One leg of a caster's swinging fork, on the side where the axle's nut is. The axle's axis is the datum. The axle is ground to 49.98, and a nut of 65 clamps it against the leg. The fork swings on a pin 250 ahead and 100 above, in a flanged bush for a seat of 55 H7. A cross plate, 25.4 thick, is welded to the inner face from 50 behind to 77 ahead, with its underside 166 up; the springs on it stand right above the axle. At rest, the turning plate overhead is 239 up. The leg itself must end the swing against it at 3.5° either way. Screw heads hang 12 below that plate, 120 from a swivel axis 170 ahead. There are 27 mm for the leg's thickness. It carries up to 31 kN, outdoors. 120 a year.

With the springs right above the axle, the wheel's load runs straight up the leg, and the arm to the pivot mainly guides. Plate of 25.4 S355 is enough: beside the axle's bore, 31 kN / (50 x 25.4) gives 24 MPa.

A band 100 wide joins axle and pivot, which leaves 22 mm of steel round the bush. Plasma cutting gives a free outline, so the stops cost nothing: a rear horn ends the bump and a front one the droop. Their tops are cut 3.5° off level and meet the plate flat.

Between the horns the edge dips to 27 below the plate. At full bump it rises by about 7 under the rearmost screw head above it, and still clears the head by 8.

The axle's bore is 50.04, a close sliding fit. Both bores are made in line with the other leg's after welding, since the weld would pull them out of line.

CAD program (FreeCAD, mm):

```python
"""Nut leg."""

import FreeCAD as App
import Part
from FreeCAD import Vector
import math

T13 = 12.7
T25 = 25.4
SLIP = 0.04  # added to the bore that the axle slides into
DECK_Z = 530
UNDER = DECK_Z - T13
SNIPE = 20
SLEW_H = 56
RING_SEAT = 2
SEAT_Z = UNDER - T25
CASTER_D = 300
TRAIL = 170
TAPER = (50, 80, 20)
FLANGE_Z = SEAT_Z - T25
CASTER_RING_Z = FLANGE_Z + RING_SEAT - SLEW_H
SWIVEL_Z = CASTER_RING_Z + RING_SEAT - T25
ARM_U = 80
ARM_Z = 250
ARM_SWING = 3.5
FORK_R = 50
ARM_H, HORNS, HORN_DIP = SWIVEL_Z - ARM_Z, ((-290, -240), (50, 75)), 27  # the horns meet the swivel plate; from the pivot
PIVOT_BUSH = (50, 55, 22.5)


def holes(shape, points, d, depth, z=0):
    """Holes that go down from height z on a face."""
    return shape.cut([Part.makeCylinder(d / 2, depth, Vector(x, y, z - depth)) for x, y in points])


NUT_LEG_BORE = TAPER[0] + SLIP
PIVOT_SEAT = PIVOT_BUSH[1]
PIVOT_ON_LEG = (ARM_U + TRAIL, ARM_Z - CASTER_D / 2)
bore = NUT_LEG_BORE

px, py = PIVOT_ON_LEG
pivot = Vector(px, py, 0)
rear, front = ([pivot + App.Rotation(Vector(0, 0, 1), turn).multVec(Vector(u, ARM_H, 0)) for u in horn] for horn, turn in zip(HORNS, (ARM_SWING, -ARM_SWING)))
dip = py + ARM_H - HORN_DIP

# the lower edge runs tangent to the rounds about the axle and the pivot
side = Vector(py, -px, 0) * (FORK_R / math.hypot(px, py))
r45 = FORK_R * math.sqrt(0.5)
axle_round = Part.Arc(Vector(-FORK_R, 0, 0), Vector(0, -FORK_R, 0), side)
lower_edge = Part.LineSegment(side, pivot + side)
pivot_round = Part.Arc(pivot + side, pivot + Vector(r45, -r45, 0), Vector(px + FORK_R, py, 0))
upper = Part.makePolygon([
    Vector(px + FORK_R, py, 0), *reversed(front), Vector(front[0].x - SNIPE, dip, 0), Vector(rear[1].x + SNIPE, dip, 0), *reversed(rear),
    Vector(-FORK_R, rear[0].y - SNIPE, 0), Vector(-FORK_R, 0, 0)])
outline = Part.Wire([axle_round.toShape(), lower_edge.toShape(), pivot_round.toShape(), *upper.Edges])

leg = Part.Face(outline).extrude(Vector(0, 0, T25))
leg = holes(leg, [(0, 0)], bore, T25, z=T25)
leg = holes(leg, [PIVOT_ON_LEG], PIVOT_SEAT, T25, z=T25)

result = leg
Part.show(result)
```
